- Job: hold a filling valve out in front of a moving post, so that the filling tube hangs on the bottle's axis.
- Datum: the post's flat front face, 80 mm wide, at the height of the valve's middle.
- The tube's axis must lie 68 mm in front of the datum. The valve's base is 42 mm square and lies 21 mm behind that axis. It has two M5 threads, 11 mm deep, side by side 28 mm apart.
- Two M5 x 80 mm screws come from behind; 24 mm of each lies in the post.
- Load: if the tube lands on a misplaced bottle, up to 130 N pushes upward on its axis.
- Environment: isopropanol vapour and drips, clean air, 15 to 30 °C.
- 40 a year.

The length follows from the axis: 68 mm less the valve's 21 mm leaves 47 mm. The screws then have 24 + 47 = 71 mm to cross, which leaves 9 mm in the valve's 11 mm threads.

The section is 42 mm square, the same as the valve's base, so the valve seats on its whole face. A push of 130 N at 68 mm makes 8.8 N m at the post. With 21 mm from the screws to the edge, that is about 210 N more in each screw, which is little for M5.

PP stands isopropanol and adds little weight to the moving head. The part is milled from a block, because its two end faces must be parallel or the tube hangs crooked. The two 5.5 mm holes go right through, and the long edges are rounded to 3 mm.

The part in CadQuery (millimetres):

```python
"""Valve spacer. Holds the valve off the post, so that the filling tube hangs on the bottle's axis.

The post's front face lies at z = 0, and z points forward, to the valve.
"""

import cadquery as cq

SIDES = (-1, 1)
CLEAR = {3: 3.4, 4: 4.5, 5: 5.5, 6: 6.6, 8: 9}
LANCE_Y = 300
POST_Y = 368
HEAD_VALVE_PITCH = 28
VALVE_SIZE = 42


def pair(pitch, at=(0, 0)):
    return [(at[0] + s * pitch / 2, at[1]) for s in SIDES]


spacer = (
    cq.Workplane("XY")
    .rect(VALVE_SIZE, VALVE_SIZE)
    .extrude(POST_Y - LANCE_Y - VALVE_SIZE / 2)
    .edges("|Z")
    .fillet(3)
    .faces(">Z")
    .workplane(origin=(0, 0, 0))
    .pushPoints(pair(HEAD_VALVE_PITCH))
    .hole(CLEAR[5])
)

result = spacer
```
